Design the rear wall of a robot's connector box, 400 a year, for a hall with coolant mist. Measured from the upper corner on the connector side, the box's rim is 329 wide and 132.5 high; the lower edge is level for 221, then rises 8 to the far end. Its M4 holes lie 5.25 inside the upper and lower edges at 5.5, 84.5, 164.5, 244.5 and 323.5 across, with one more at 66.25 down at each end. The panel carries three rear-mounted units: a power connector (shell 41.4, flange 52, M3 on a 44 square), a signal connector (29.4, 40, 32) and a cell holder (M20 neck, 32, 24). It also takes four M8 air fittings and an M5 earth screw. Inside, a gearbox begins 85 across and 7.8 behind the panel; a motor, with the gearbox's flange for it, fills 157 to 314 across and 35 to 116 down, 3.8 behind it. Both may move 2 nearer when their belt is tensioned.

The drive behind the panel decides the layout. The connectors reach well into the box, so the bodies of all three units go into the first 85 mm: power at 39 across and 38.5 down, signal at 33 and 98.5, the cell holder at 70 and 98.5. Their flanges then clear each other. The cell holder's flange ends at 86, 1 mm over the gearbox's edge, but it is only 5 thick and stays 0.8 clear when the gearbox has moved its 2 nearer. The air fittings need depth too, and sit in a row 18.5 down, above the motor, at 216 to 276 across in steps of 20.

A 3 mm sheet of 5052-H32, laser cut and painted, follows the rim with R4 corners. Holes of 42, 30 and 21 pass the shells and the neck, each with four 3.4 mm holes, since the flanges bring their own threads. The air holes are 8.2. The earth screw has a 5.5 hole at 77 across and 71.5 down, where the paint is left off. Twelve 4.5 mm holes fix the panel and press its gasket evenly.

The model, in CadQuery:

```python
"""Connector panel, in the coordinates of the robot's base: X points into the box and Z down from the ceiling.

The brief's upper corner lies at Y = 121, Z = 1.5, and its distances across run toward -Y.
"""

import cadquery as cq

CLEARANCE = {3: 3.4, 4: 4.5, 5: 5.5, 6: 6.6, 10: 11}


def four(u, v):
    return [(u, v), (-u, v), (-u, -v), (u, -v)]


class Socket:
    """What is screwed to the back of the panel by a square flange, with its shell through a hole."""

    def __init__(self, y, z, flange, hole):
        self.y, self.z, self.hole = y, z, hole
        self.pitch = flange / 2 - 4


GASKET = 0.8  # sheet of 1, squeezed by the set torque of its screws
BOX_BACK = -268
BOX_NEAR = 121
BOX_FAR = -208
BOX_TOP = 1.5
BOX_BOTTOM = 134
BOX_R = 4
BOX_KNEE, BOX_RISE = -100, 8  # and rises toward the far end, where the arm comes closer
PANEL_T = 3
BOX_Y, BOX_Z = (BOX_NEAR + BOX_FAR) / 2, (BOX_TOP + BOX_BOTTOM) / 2


def box_bottom(y):
    return BOX_BOTTOM - BOX_RISE * max(0, BOX_KNEE - y) / (BOX_KNEE - BOX_FAR)


PANEL = cq.Plane(origin=(BOX_BACK - GASKET - PANEL_T, 0, 0), xDir=(0, 1, 0), normal=(1, 0, 0))
PANEL_EDGE = 5.25
PANEL_PLACES = [(BOX_Y + u, z) for u in (-159, -80, 0, 80, 159) for z in (BOX_TOP + PANEL_EDGE, *[BOX_Z] * (abs(u) > 100), box_bottom(BOX_Y + u) - PANEL_EDGE)]
POWER_SOCKET, SIGNAL_SOCKET, CELL_HOLDER = Socket(82, 40, 52, 42), Socket(88, 100, 40, 30), Socket(51, 100, 32, 21)
SOCKETS = (POWER_SOCKET, SIGNAL_SOCKET, CELL_HOLDER)
SOCKET_SCREWS = [(socket.y + u, socket.z + v) for socket in SOCKETS for u, v in four(socket.pitch, socket.pitch)]
AIR_INLETS = [(-95 - 20 * k, 20) for k in range(4)]
PANEL_EARTH_SCREW = (44, 73)  # its toothed washer lies under the terminal, on a bare spot


def holes(spots, d):
    """Like holes right through the panel, as a tool to cut with."""
    return cq.Workplane(PANEL).pushPoints(spots).circle(d / 2).extrude(PANEL_T)


panel = (
    cq.Workplane(PANEL)
    .polyline([(BOX_FAR, BOX_TOP), (BOX_NEAR, BOX_TOP), *((y, box_bottom(y)) for y in (BOX_NEAR, BOX_KNEE, BOX_FAR))])
    .close()
    .extrude(PANEL_T)
    .edges("|X")
    .filter(lambda e: abs(e.Center().y - BOX_KNEE) > 1)
    .fillet(BOX_R)
)
for socket in SOCKETS:
    panel = panel.cut(holes([(socket.y, socket.z)], socket.hole))

result = (
    panel
    .cut(holes(PANEL_PLACES, CLEARANCE[4]))
    .cut(holes(SOCKET_SCREWS, CLEARANCE[3]))
    .cut(holes(AIR_INLETS, 8.2))
    .cut(holes([PANEL_EARTH_SCREW], CLEARANCE[5]))
)
```
